The arm carries a small track that a robot swings down to climb stairs. Datum: pulley axis at the track's middle; x to the tip, z away from the robot.

- Root: metal adapter, 68 mm flange with its face at z 11.5, 22 mm spigot beyond; three M4 and three 6 mm dowels on a 56 mm circle. Six pulley screws on a 42 mm circle must stay within reach.
- Pulley, 69 mm radius, turns below z 7. It is dished: inside 62 mm radius it stays below z 4.5, inside 60 mm below z 1.5.
- Track, 45 mm wide, runs on to a 16 mm radius idler at x 180. Its teeth stand 4 mm inward; a rib along its middle, 8 mm wide at the root, stands 2 mm further.
- The idler's fork, 8 × 42.6 mm, slides 3.5 mm in and 2 mm out. A wedge behind it is set by a screw at x 145, turned from the robot's side.
- Hub cap, 69 mm radius, at z 23.5; three 5 mm pegs on a 90 mm circle.
- Another track runs at z −28.5.
- Loads: 39 N m; 220 N at the tip; track tension 125 N in each run, at most 200 N.
- Wet, 0 to 40 °C; 160 a year.

The arm has to reach from outside the pulley into the middle of its own track. The track therefore pulls about 16 mm inboard of the root and tries to bend the arm inward.

A haunch, 60 mm wide, bears on the rim of the adapter's flange. Its neck passes 1.5 mm over the pulley and is 15 mm thick in the middle; at its outer edge the sides thin to 3 mm. In the arm's plane the tip load gives 220 N × 109 mm = 24 N m at its outer edge, an estimated stress below 10 MPa. The track at its tightest adds 400 N × 16 mm = 6.4 N m of inward bending, some 4 MPa more. Together that stays below 14 MPa, under half of what warm, wet PA12 bears.

Beyond the pulley, a 22 mm web fills the track's loop 1.5 mm off the running teeth, with a rounded spine each side. It is hollow and open at the root, so sintering powder gets out; a bulkhead and two ribs stiffen the hollow. PA12 sintering makes this in one piece.

Each dowel presses with 464 N on 12 mm of nylon, 6.4 MPa. Its holes are reamed with the adapter screwed on, so all three share the torque.

At the tip, a channel guides fork and wedge. Discs cover both ends of the idler; the inner one clears the other track by 2.6 mm as drawn. The track's steady pull, 250 N × 16 mm = 4 N m, turns neck and haunch by an estimated 0.004 rad, which brings the tip 0.5 mm inward; creep can treble that. About 1 mm is then left, and hardly any with 200 N in each run, so keep the track near 125 N and watch this gap in service.

The part in build123d (millimetres):

```python
"""Flipper arm."""

import math
from build123d import *

ARM_L = 180
PITCH_R = 70
TIP_R = 21
LAND = 1
TOOTH_H = 4
RIB_H = 6
RIB_ROOT = 8
STRETCH = 1
IDLER_R = TIP_R - LAND - TOOTH_H
PULLEY_PCD = 42
ADAPTER_D = 22
ADAPTER_FLANGE = (68, 4)
ADAPTER_PCD = 56
ARM_DOWEL, KEY_WAY_D = (6, 16), 11  # three dowels take 39 N m at 465 N each; the pulley's screws are reached through the key ways
WEB_HALF, WEB_START, WEB_GAP, PULLEY_ROOM, ROOT_R, ROOT_Z, ROOT_T = 11, 50, 0.5, 71, 62, 11.5, 12
WEB_END = 167  # the web's horns end blunt either side of the idler, 1.8 thick at least
ROOT_BEAM, ROOT_DISC_T, ROOT_WINDOWS = (35, 28, 34), 3, (95, 22)  # under the cap
HAUNCH_X, HAUNCH_HALF, HAUNCH_FOOT, HAUNCH_NECK = 22, 30, (58, 3.5), (61, 8.5)  # foot and neck: radius and height
BULKHEAD_HALF, ARM_RIB_X, ARM_RIB_Y, ARM_RIB_T = 22, 100, 17, 4
SPINE = [(48, 31), (70, 22), (100, 15), (130, 12), (155, 11.5), (172, 11.5)]  # along the arm, half width
SPINE_MID, SPINE_TOP = 9, 25
SPINE_HOLLOW = [(82, 15), (100, 12), (134, 9)]
TIP_DISC_R, TIP_DISC_Z, TIP_DISC_T, TIP_BOSS_R, FORK_HALF = 22, 22.9, 3, 13, 18.3
TIP_IN, TIP_OUT = 3.5, 2  # the idler's travel: in, the track is slack; out, it pulls 200 N
TIP_TRAVEL, TIP_SLOT_X, TIP_EYE, TIP_LIP = TIP_IN + TIP_OUT, (TIP_OUT - TIP_IN) / 2, 8.2, 2
SLIDER_W = 8
SLIDER_LEG = 3
SLIDER_BRIDGE = 17.5
WEDGE_ANGLE = 15
WEDGE_T = 12
WEDGE_Z = 2.5
JACK_X = 4
JACK_KEY = 4
CAP_R = 69
PEG_PCD = 90
PEG_D = 5
CLEAR = {2: 2.4, 2.5: 2.9, 3: 3.4, 4: 4.5, 5: 5.5, 8: 8.5}
PRINT_PLAY = 0.3  # on each side of what goes into a sintered piece
UP, DOWN = (Align.CENTER, Align.CENTER, Align.MIN), (Align.CENTER, Align.CENTER, Align.MAX)
PZ = (0, 0, 1)
NZ = (0, 0, -1)
CUT = Mode.SUBTRACT


def polar(r, angle):
    return r * math.cos(math.radians(angle)), r * math.sin(math.radians(angle))


def circle_of(count, pcd, start=0, centre=(0, 0)):
    return [(centre[0] + x, centre[1] + y) for x, y in (polar(pcd / 2, start + k * 360 / count) for k in range(count))]


def spot(point, out):
    """A place on a face; its z points out of the face."""
    return Location(Plane(origin=point, z_dir=out))


def level(points, z, out=PZ):
    return [spot((x, y, z), out) for x, y in points]


def rod(d, z0, z1, mode=Mode.ADD):
    with Locations((0, 0, z0)):
        Cylinder(d / 2, z1 - z0, align=UP, mode=mode)


def block(x0, x1, y0, y1, z0, z1, mode=Mode.ADD):
    with Locations(((x0 + x1) / 2, (y0 + y1) / 2, (z0 + z1) / 2)):
        Box(abs(x1 - x0), abs(y1 - y0), abs(z1 - z0), mode=mode)


def drilled(places, d, depth):
    with Locations(*places):
        Cylinder(d / 2, depth, align=DOWN, mode=CUT)


def loop(big, small, length):
    """The room inside a band round two wheels, the first at the origin."""
    lean = 90 - math.degrees(math.asin((big - small) / length))
    (ax, ay), (bx, by) = polar(big, lean), polar(small, lean)
    with BuildSketch(mode=Mode.PRIVATE) as room:
        with BuildLine():
            ThreePointArc((ax, ay), (-big, 0), (ax, -ay))
            Line((ax, -ay), (length + bx, -by))
            ThreePointArc((length + bx, -by), (length + small, 0), (length + bx, by))
            Line((length + bx, by), (ax, ay))
        make_face()
    return room.sketch


PULLEY_HOLES = circle_of(6, PULLEY_PCD, 30)


def inside_cords(small, length, by):
    """The room inside a track as it is moulded, from so far inside its cords."""
    return loop(PITCH_R - STRETCH - by, small - STRETCH - by, length)


ADAPTER_HOLES, ADAPTER_PINS, PEGS = circle_of(3, ADAPTER_PCD), circle_of(3, ADAPTER_PCD, 60), circle_of(3, PEG_PCD)
SLIDER_HALF, WEDGE_RISE = FORK_HALF + SLIDER_LEG, math.tan(math.radians(WEDGE_ANGLE))
CHANNEL_W, CHANNEL_HALF = SLIDER_W + 2 * PRINT_PLAY, SLIDER_HALF + PRINT_PLAY


def ramp_x(z):
    """The yoke's back, from the tip axle."""
    return -SLIDER_BRIDGE - SLIDER_LEG - WEDGE_RISE * (z + SLIDER_HALF)


WEDGE_X = ramp_x(WEDGE_Z) - WEDGE_T

edge = lambda by: inside_cords(TIP_R, ARM_L, LAND + TOOTH_H + by)
outer, disc_top = ROOT_Z + ROOT_T, TIP_DISC_Z + TIP_DISC_T
flange = ADAPTER_FLANGE[0] / 2
with BuildPart(mode=Mode.PRIVATE) as haunch:  # it bears on the rim of the adapter's flange
    with BuildSketch(Plane.XZ):
        Polygon((flange, HAUNCH_FOOT[1]), HAUNCH_FOOT, HAUNCH_NECK, (PULLEY_ROOM, HAUNCH_NECK[1]), (PULLEY_ROOM, ROOT_Z), (ROOT_R, outer), (flange, outer), align=None)
    revolve(axis=Axis.Z)
    block(HAUNCH_X, ARM_L, -HAUNCH_HALF, HAUNCH_HALF, 0, outer, Mode.INTERSECT)
with BuildPart() as arm:
    extrude(edge(WEB_GAP), WEB_HALF, both=True)
    with BuildSketch():  # way for the track's rib
        add(edge(0))
        add(edge(RIB_H - TOOTH_H + 0.8), mode=CUT)
    extrude(amount=RIB_ROOT / 2, both=True, mode=CUT)
    for x0, x1 in ((-PITCH_R, WEB_START), (WEB_END, ARM_L + TIP_R)):
        block(x0, x1, -PITCH_R, PITCH_R, -WEB_HALF, WEB_HALF, CUT)
    for s in (-1, 1):
        for x, half in SPINE:
            with BuildSketch(Plane.YZ.offset(x)):
                with Locations((0, s * SPINE_MID)):
                    Ellipse(half, SPINE_TOP - SPINE_MID)
        loft()
    rod(2 * PULLEY_ROOM, -disc_top, ROOT_Z, CUT)
    with BuildSketch(Plane.XY.offset(outer)):  # disc that carries the cap
        Circle(ROOT_R)
        with Locations(*circle_of(3, ROOT_WINDOWS[0], 60)):
            Circle(ROOT_WINDOWS[1] / 2, mode=CUT)
    extrude(amount=-ROOT_DISC_T)
    extrude(Plane.XY.offset(ROOT_Z) * loop(*ROOT_BEAM), ROOT_T, dir=PZ)  # beam from the adapter into the spine
    rod(2 * CAP_R + 0.6, outer, outer + 5, CUT)
    with BuildSketch():  # hollow, open toward the pulley
        add(edge(6))
        with Locations((SPINE_HOLLOW[-1][0], 0)):
            Rectangle(PITCH_R, 2 * PITCH_R, align=(Align.MIN, Align.CENTER), mode=CUT)
    extrude(amount=WEB_HALF - 3, both=True, mode=CUT)
    for s in (-1, 1):
        for x, half in SPINE_HOLLOW:
            with BuildSketch(Plane.YZ.offset(x)):
                with Locations((0, s * (SPINE_MID - 1))):
                    Ellipse(half, SPINE_TOP - SPINE_MID - 2.5)
        loft(ruled=True, mode=CUT)
    with BuildSketch():  # bulkhead and its ribs; the hollow stays open either side of it
        Rectangle(SPINE_HOLLOW[0][0], 2 * BULKHEAD_HALF, align=(Align.MIN, Align.CENTER))
        with Locations((0, -ARM_RIB_Y), (0, ARM_RIB_Y)):
            Rectangle(ARM_RIB_X, ARM_RIB_T, align=(Align.MIN, Align.CENTER))
        Circle(PULLEY_ROOM, mode=CUT)
    extrude(amount=WEB_HALF, both=True)
    add(haunch.part)
    for s in (-1, 1):
        with BuildSketch(Plane.XZ.shift_origin((ARM_L, 0, 0))) as disc:
            Polygon(*[(r, s * z) for r, z in [(0, FORK_HALF), (TIP_BOSS_R, FORK_HALF), (TIP_BOSS_R, TIP_DISC_Z), (TIP_DISC_R, TIP_DISC_Z), (TIP_DISC_R, disc_top), (0, disc_top)]], align=None)
            fillet(disc.vertices().group_by(Axis.X)[-1].sort_by(Axis.Y)[-1 if s > 0 else 0], 2)
        revolve(axis=Axis((ARM_L, 0, 0), PZ))
    tip = Plane.XY.shift_origin((ARM_L + TIP_SLOT_X, 0, 0))
    for width, half in ((2 * IDLER_R + 2.6, FORK_HALF), (TIP_EYE, disc_top - TIP_LIP)):  # room for idler and screw heads as the track is tensioned
        with BuildSketch(tip):
            SlotCenterToCenter(TIP_TRAVEL, width)
        extrude(amount=half, both=True, mode=CUT)
    block(ARM_L + WEDGE_X, ARM_L + TIP_DISC_R, -CHANNEL_W / 2, CHANNEL_W / 2, -CHANNEL_HALF, CHANNEL_HALF, CUT)  # channel of yoke and wedge
    drilled(level([(ARM_L + WEDGE_X + JACK_X, 0)], -disc_top, NZ), JACK_KEY, disc_top)  # for the jack screw's key
    drilled(level([(ARM_L, 0)], disc_top), TIP_EYE, 2 * disc_top)
    drilled(level([(0, 0)], outer), ADAPTER_D + 2 * PRINT_PLAY, ROOT_T)
    for points, d in ((ADAPTER_HOLES, CLEAR[4]), (ADAPTER_PINS, ARM_DOWEL[0]), (PULLEY_HOLES, KEY_WAY_D), (PEGS, PEG_D + 2 * PRINT_PLAY)):
        drilled(level(points, outer), d, ROOT_T)

result = arm.part
```
